Each rear wheel of a robotic mower is driven by a gearmotor inside a sealed housing; this part holds the gearmotor in the housing's side wall, supports its shaft and keeps water out. Take the gearbox face on the axle as zero, outward positive. The gearbox is 36 mm across, with a 22 × 1.8 mm pilot, four M3 threads on a 28 mm circle and an 8 mm shaft. The housing's flat seat is also at zero, with a 41.7 mm bore, a 44.2 mm recess 2.8 mm deep for a 41 × 2 O-ring, and holes for 3.9 mm tapping screws at ±14 mm vertically and ±29 mm fore and aft. The wheel turns beyond 11.5 mm radius from 15 mm outward, and at any radius from 18 mm. It brings 110 N at 30 mm, and 5 N m. Two per mower make 60,000 a year.

The wheel's 110 N acts 30 mm out, so I put a 688 bearing as far out as the wheel allows, centred at 9.5 mm, with an 8 × 18 × 5 lip seal outside it. Their boss ends at 17 mm and stays inside the 11.5 mm radius.

Glass-filled nylon is stiff enough for a 4 mm flange of 50 × 72 mm, and moulding suits 60,000 a year. The flange's screws lie 32 mm from the axle, so 5 N m puts only 39 N on each. A 41.1 mm spigot centres the mount and carries the housing's O-ring.

Water could follow the gearbox screws inward. A 1.15 mm deep groove outside them therefore takes a 1.5 mm O-ring, squeezed by 23 %. That ring guards only the housing: past an unsealed head, water from a screw's hole can still cross the 1 mm of face to the pilot bore, and reach the bearing and the gearbox. I therefore have the four gearbox screws fitted with neutral-cure silicone sealant under their heads, and with fresh sealant whenever they have been out.

The bearing needs 0.04 mm of interference, which a moulded bore wouldn't hold reliably. Both seats are moulded small and bored in one set-up, so bearing and seal share an axis.

The model, in CadQuery:

```python
"""Motor mount. z = 0 is the face that the gearbox is bolted to."""

import math
import cadquery as cq

DRAFT = 1
BIG_CLEAR = 4.4
SEAT_X, MOUNT_T, MOUNT_SIZE, MOUNT_SCREWS, SPIGOT_D = 136, 4, (50, 72), (28, 58), 41
GEAR_D = 36
GEAR_PILOT = 22
GEAR_PCD = 28
BEARING_X, BEARING_D, BEARING_W, SEAL_D = 143, 16, 5, 18  # 688 bearing and 8 x 18 x 5 lip seal
FLANGE_GROOVE = 1.15
GEAR_SEAL_D = 33


def lean(height, draft=DRAFT):
    """How far a drafted wall moves inward over its height."""
    return height * math.tan(math.radians(draft))


BEARING_SEAT_D = BEARING_D - 0.04

seat = BEARING_X - SEAT_X
top = seat + 2 * BEARING_W

plate = cq.Sketch().rect(*MOUNT_SIZE).vertices().fillet(9)
mount = cq.Workplane("XY").placeSketch(plate).extrude(MOUNT_T, taper=2)

spigot = cq.Workplane("XY").circle((SPIGOT_D + 0.1) / 2).extrude(-8, taper=0.5)
mount = mount.union(spigot.faces("<Z").edges().chamfer(0.6))

housing = (
    cq.Workplane("XY", origin=(0, 0, MOUNT_T))
    .circle((SEAL_D + 4.2) / 2)
    .extrude(top - MOUNT_T, taper=DRAFT)
)
rib_start, rib_end = BEARING_D / 2 + 1, 20
ribs = (
    cq.Workplane("XY", origin=(0, 0, MOUNT_T))
    .polarArray((rib_start + rib_end) / 2, 0, 360, 4)
    .rect(rib_end - rib_start, 2.4)
    .extrude(4, taper=0.5)
)
mount = mount.union(housing).union(ribs)

gear_r = (GEAR_D + 1) / 2
gear_seal_r = (GEAR_SEAL_D - 0.2) / 2
pilot_r = (GEAR_PILOT + 0.1) / 2
bearing_r = BEARING_SEAT_D / 2
seal_r = SEAL_D / 2
shaft_r = (BEARING_D - 2) / 2
cavity = (
    cq.Workplane("XZ")
    .polyline(
        [
            (0, -8),
            (gear_r, -8),
            (gear_r - lean(8 + FLANGE_GROOVE), FLANGE_GROOVE),
            (gear_seal_r, FLANGE_GROOVE),
            (gear_seal_r - lean(FLANGE_GROOVE), 0),
            (pilot_r + 0.3, 0),
            (pilot_r, 0.3),
            (pilot_r, 2),
            (shaft_r - lean(seat - 2), 2),
            (shaft_r, seat),
            # both seats are bored after moulding
            (bearing_r, seat),
            (bearing_r, seat + BEARING_W - 0.4),
            (bearing_r + 0.4, seat + BEARING_W),
            (seal_r, seat + BEARING_W),
            (seal_r, top - 0.4),
            (seal_r + 0.4, top),
            (0, top),
        ]
    )
    .close()
    .revolve(360, (0, 0), (0, 1))
)
mount = mount.cut(cavity)

gear_screws = (
    cq.Workplane("XY")
    .polarArray(GEAR_PCD / 2, 45, 360, 4)
    .circle(3.4 / 2)
    .extrude(MOUNT_T)  # the screws are fitted with sealant under their heads
)
mount_screws = cq.Workplane("XY").rarray(*MOUNT_SCREWS, 2, 2).circle(BIG_CLEAR / 2).extrude(MOUNT_T)

result = mount.cut(gear_screws).cut(mount_screws)
```
